The floor of a lift-off 16 litre tank, with a fog pipe through it and a valve in it. Heights are from the robot's floor, x and y from its axis.

- Tank walls, bonded on: 360.2 x 368.2 inside, with stop ribs from 627 up.
- Support: the sprayer's rim at 613, 360 x 368 outside, walls 3 thick. Recesses in it at x = ±172, y = 65, 24 long and 8 deep, must stop the tank seating back to front.
- Fog pipe: top at 805, where an 82.1 sleeve enters. A hood's tapering neck enters from below up to 631; it is 84.4 across there and 87.2 at 624.
- Valve at (87.5, -88): stem 6, lifting 2.5. Its soft disc, 24 across, shuts downward at 627.8. A spring, 14.9 inside, pushes up on the underside at 624.
- Load: 160 N of liquid. The valve's seat may sink 1.5 at most.
- Needed: 2,000 a year.

Sag decides the shape. A plain 3 mm ABS plate of 360 mm under 160 N would sink several millimetres in the middle, and the valve allows 1.5. So six ribs, 36 mm high and 2.8 thick, cross the plate and meet at the pipe. If each takes 27 N, its stress is about 27 x 360 / 8 / 605 = 2 MPa, low enough to limit creep.

A rim hangs from the plate's edge to 613 and stands on the sprayer's walls, so the bond only seals while the tank is in place. Rim and tank wall form a trough 14 mm deep for the adhesive. Two keys reach into the recesses.

The pipe is moulded on. Its bore widens from 82.6 mm at the top to 88.9 below, which frees the core and admits the hood.

The 11 mm port has four vanes to guide the stem. A raised lip, 14 mm across with a 0.5 mm crest, bites 0.4 into the disc, so a weak spring seals it.

The model, in CadQuery:

```python
"""Tank floor. With the fog pipe, ribs against sagging, and the valve's port: a raised lip above it, and four vanes in it that guide the poppet.

Its rim stands on the housing, over the walls; two keys reach deeper, and hold a tank that is turned round off its seat.
Rim and skirt form a trough 14 deep, open all round, which is filled with adhesive while the tank lies upside down."""

import math
import cadquery as cq

WALL, THIN, DRAFT = 3, 2.5, 1
COVE = WALL / 2
ROOT = 0.8
RIM_Z = 492
BODY_W, BODY_D, BODY_R, BODY_DRAFT = 374, 382, 34, 2
BODY_SLOPE = math.tan(math.radians(BODY_DRAFT))
SEAM_Z = 605
STEP_H = 8
SKIRT = 2.2
LEDGE_Z = SEAM_Z + STEP_H
LID_Z = 808
TANK_FLOOR_Z, PIPE_R = 624, 41.3
FLOOR_PLAY, FLOOR_RIM, FLOOR_RIB, FLOOR_RIBS = 0.7, 2.8, (2.8, 36), (350, 402)
KEY, KEY_X, KEY_Y = (20, 2.4), 172, 65
VALVE_X = 87.5
NOSE_X = 12
FLOAT_ARM = 76
VALVE_Y = -FLOAT_ARM - NOSE_X
POPPET_STEM = 6
GUIDE_L = 10
PORT_D = 11
LIP_D = 14
LIP_H = 1.2
TANK_KEYS = [(way * KEY_X, KEY_Y) for way in (1, -1)]


def pad(w, h, z0, z1, at=(0, 0), draft=0):
    """An oblong that rises from z0 to z1 and narrows on its way by the draft."""
    less = abs(z1 - z0) * math.tan(math.radians(draft))
    return (
        cq.Workplane("XY", origin=(*at, z0))
        .rect(w, h)
        .workplane(offset=z1 - z0)
        .rect(w - 2 * less, h - 2 * less)
        .loft(ruled=True)
    )


def rounds(d, z0, z1, at=(0, 0), draft=0):
    """A round boss from z0 to z1, which narrows on its way by the draft."""
    radii = [d / 2, d / 2 - abs(z1 - z0) * math.tan(math.radians(draft))][:: 1 if z1 > z0 else -1]
    return cq.Workplane(obj=cq.Solid.makeCone(*radii, abs(z1 - z0), cq.Vector(*at, min(z0, z1))))


def plan(z, inset=0):
    """The section of sprayer base and tank at height z."""
    less = (z - RIM_Z) * BODY_SLOPE + inset
    section = cq.Sketch().rect(BODY_W - 2 * less, BODY_D - 2 * less).vertices().fillet(BODY_R - less).reset()
    return section.moved(cq.Location((0, 0, z)))


top, valve, edge, lip = TANK_FLOOR_Z + WALL, (VALVE_X, VALVE_Y), SKIRT + FLOOR_PLAY, LIP_D / 2

# plate and rim
floor = (
    cq.Workplane("XY")
    .placeSketch(plan(LEDGE_Z, edge + 1), plan(TANK_FLOOR_Z, edge), plan(top, edge))
    .loft(ruled=True)
)
floor = floor.cut(
    cq.Workplane("XY")
    .placeSketch(plan(LEDGE_Z, edge + FLOOR_RIM + 0.2), plan(TANK_FLOOR_Z, edge + FLOOR_RIM))
    .loft(ruled=True)
)

# ribs, keys and fog pipe
for angle in range(0, 180, 30):
    rib = pad(FLOOR_RIBS[angle % 90 > 0], FLOOR_RIB[0], top, top + FLOOR_RIB[1], draft=0.6)
    floor = floor.union(rib.rotate((0, 0, 0), (0, 0, 1), angle))
for key in TANK_KEYS:
    floor = floor.union(pad(*KEY[::-1], TANK_FLOOR_Z, SEAM_Z + 0.5, key, draft=0.6))
floor = floor.union(rounds(2 * (PIPE_R + THIN), LID_Z - WALL, top, draft=-DRAFT))
floor = floor.cut(rounds(2 * PIPE_R, LID_Z - WALL, TANK_FLOOR_Z, draft=-DRAFT))

# hollows under the floor: along the rim and round the keys, but not the pipe's mouth
floor = (
    floor.faces(cq.selectors.NearestToPointSelector((0, 0, TANK_FLOOR_Z)))
    .edges()
    .filter(lambda e: math.hypot(e.Center().x, e.Center().y) > PIPE_R)
    .fillet(COVE)
)

# hollows above it: round the foot of ribs and pipe, and where the ribs meet the pipe
feet = floor.faces(cq.selectors.NearestToPointSelector((0, 0, top))).val().innerWires()
joints = floor.edges().filter(
    lambda e: top + 0.01 < e.Center().z < top + FLOOR_RIB[1] + 0.01
    and math.hypot(e.Center().x, e.Center().y) < PIPE_R + 3 * THIN
)
floor = floor.newObject([e for wire in feet for e in wire.Edges()] + joints.vals()).fillet(ROOT)

# the valve's port
floor = floor.union(
    cq.Workplane("XZ", origin=(*valve, 0))
    .polyline([(lip - 1, top), (lip + 1, top), (lip + 0.25, top + LIP_H), (lip - 0.25, top + LIP_H)])
    .close()
    .revolve(360, (0, 0, 0), (0, 1, 0))
)
floor = floor.union(rounds(PORT_D + 3.2, TANK_FLOOR_Z, TANK_FLOOR_Z - GUIDE_L + 2, valve, draft=0.6))
floor = floor.cut(rounds(PORT_D, top, TANK_FLOOR_Z - GUIDE_L, valve, draft=-0.6))
for angle in range(45, 360, 90):
    vane = pad(3.2, 1.5, top, TANK_FLOOR_Z - GUIDE_L, (POPPET_STEM / 2 + 1.8, 0), draft=0.6)
    floor = floor.union(vane.rotate((0, 0, 0), (0, 0, 1), angle).translate((*valve, 0)))

result = floor
```
